A robot's lift motor sits too far from its rack for the reducer's own shaft to reach. This shaft carries the pinion there.

Zero is the pinion's back face; plus points towards the pinion.
- Pinion: 0 to +37, bore 22 mm, keyway for a 6 mm key, held by an M8 end screw and washer.
- Loose spacer ring, 25.1 mm bore: -8 to 0.
- Ball bearing, 25 mm bore, 12 mm wide: -20 to -8. It must be clamped endways.
- Clamping sleeve, 22 mm bore with a 6 mm keyway: ends at -26.3. The reducer's shaft fills it up to -50.7. Stacked plates may shift the sleeve by 0.5 mm.
- Tooth force: 2.8 kN peak, centred at +25.5; torque 68 N m, reversing.
- Sixty a year.

The end screw should clamp pinion, spacer and bearing in one stack, so I need a fixed shoulder behind the bearing. A 30 mm collar from -23.7 to -20 does this. The radius behind it ends at -25.7, 0.6 mm clear of the sleeve, which covers the plates' scatter.

The 25 mm bearing seat ends just short of the pinion, so the clamping force goes through the spacer. The pinion's seat stops at +36, 1 mm inside the pinion, so that the washer bears on the pinion.

The weakest place is the 22 mm neck behind the collar. It sees at most the moment at the bearing's middle, 2.8 kN × 39.5 mm = 111 N m, or 106 MPa. C45 carries that once, with the torque on top, but not for long: the shaft turns under the load, so the bending reverses with every turn. A sharp corner behind the collar would about double the stress, to 210 MPa, and turned C45 lasts only up to some 200 MPa. If the neck breaks, the motor no longer holds the lift, and it drops.

So a 2 mm radius leads from the collar down to the neck, which keeps the bending stress there to some 180 MPa. The sleeve's key seat ends 2 mm behind the radius and weakens the shaft more. It about doubles the bending, to 210 MPa, and trebles the torque's 33 MPa of shear, to 100 MPa; together that is √(210² + 3 × 100²) = 270 MPa. I therefore choose 42CrMo4, bought as bar that is quenched and tempered to at least 1000 MPa. Turned, it lasts up to some 320 MPa.

It is turned from bar, 86 mm long. Two key seats are milled, 28 mm long for the pinion and 20 mm for the sleeve, and the pinion's end is tapped M8.

The model, in CadQuery:

```python
"""Pinion shaft, of 42CrMo4, quenched and tempered to at least 1000 MPa."""

import cadquery as cq

T13 = 12.7
PITCH = {3: 0.5, 4: 0.7, 5: 0.8, 6: 1, 8: 1.25, 10: 1.5, 12: 1.75, 16: 2}  # ISO 261 coarse
LEAD_IN = 0.5
KEY = 6
KEY_SEAT = 3.5
BEARINGS = {6002: (15, 32, 9), 6005: (25, 47, 12), 6902: (15, 28, 7)}
TIGHT = 0.02  # interference of bearing seats and dowel holes
END_FLOAT = 0.6  # where plates of stock thickness add up
PINION_L = 37
SHAFT_D, SHOULDER_D, SHOULDER_L, SHAFT_L = 22, 30, 10, 46
HOUSING_ROOM_L = 60
SLEEVE_L = 60.4
SHAFT_SPACER_L = 8
NECK_R = 2  # from the neck up to the collar's rear face; it starts at LIFT_COLLAR, clear of the sleeve

LIFT_BEARING_Z = T13 + HOUSING_ROOM_L + 4
LIFT_PINION_Z = LIFT_BEARING_Z + BEARINGS[6005][2] + SHAFT_SPACER_L
LONG_KEY, SHORT_KEY = 28, 20
KEY_Z = (SHAFT_L - SHOULDER_L) / 2  # the long key's middle, from the pinion's back face
LIFT_SHAFT_START, LIFT_COLLAR = SHAFT_L + 0.5 - LIFT_PINION_Z, SHOULDER_L + SLEEVE_L + END_FLOAT - LIFT_PINION_Z  # from the pinion's hub
SHORT_KEY_Z = (LIFT_SHAFT_START + LIFT_COLLAR) / 2

SHAFT_FIT = SHAFT_D - 0.02
LIFT_SEAT = LIFT_BEARING_Z - LIFT_PINION_Z
BEARING_FIT = BEARINGS[6005][0] + TIGHT / 2
PINION_SHAFT_KEYS = [(KEY_Z, LONG_KEY), (SHORT_KEY_Z, SHORT_KEY)]

# The tapped hole in the pinion's end
TAP_D, TAP_DEPTH = 8, 18
DRILL_D = round(TAP_D - PITCH[TAP_D] + 0.001, 1)
DRILL_DEPTH = TAP_DEPTH + 3 * PITCH[TAP_D]
END_Z = PINION_L - 1

result = (
    cq.Workplane("XZ")
    .moveTo(0, LIFT_SHAFT_START)
    .lineTo((SHAFT_FIT - 1) / 2, LIFT_SHAFT_START)
    .lineTo(SHAFT_FIT / 2, LIFT_SHAFT_START + LEAD_IN)
    .lineTo(SHAFT_FIT / 2, LIFT_COLLAR)
    .tangentArcPoint((NECK_R, NECK_R), relative=True)
    .lineTo(SHOULDER_D / 2, LIFT_COLLAR + NECK_R)
    .lineTo(SHOULDER_D / 2, LIFT_SEAT)
    .lineTo(BEARING_FIT / 2, LIFT_SEAT)
    .lineTo(BEARING_FIT / 2, -0.7)
    .lineTo((BEARINGS[6005][0] - 1) / 2, -0.2)
    .lineTo(SHAFT_FIT / 2, -0.2)
    .lineTo(SHAFT_FIT / 2, PINION_L - 1.5)
    .lineTo((SHAFT_FIT - 1) / 2, END_Z)
    .lineTo(0, END_Z)
    .close()
    .revolve(360, (0, 0, 0), (0, 1, 0))
)

for z, length in PINION_SHAFT_KEYS:
    seat = cq.Plane(origin=(SHAFT_D / 2 - KEY_SEAT, 0, z), xDir=(0, 0, 1), normal=(1, 0, 0))
    result = result.cut(cq.Workplane(seat).slot2D(length, KEY).extrude(KEY))

tapped_hole = (
    cq.Workplane("XZ")
    .polyline([
        (0, END_Z),
        (TAP_D / 2, END_Z),
        (TAP_D / 2, END_Z - TAP_DEPTH),
        (DRILL_D / 2, END_Z - TAP_DEPTH),
        (DRILL_D / 2, END_Z - DRILL_DEPTH),
        (0, END_Z - DRILL_DEPTH - 0.3 * DRILL_D),
    ])
    .close()
    .revolve(360, (0, 0, 0), (0, 1, 0))
)
result = result.cut(tapped_hole)
```
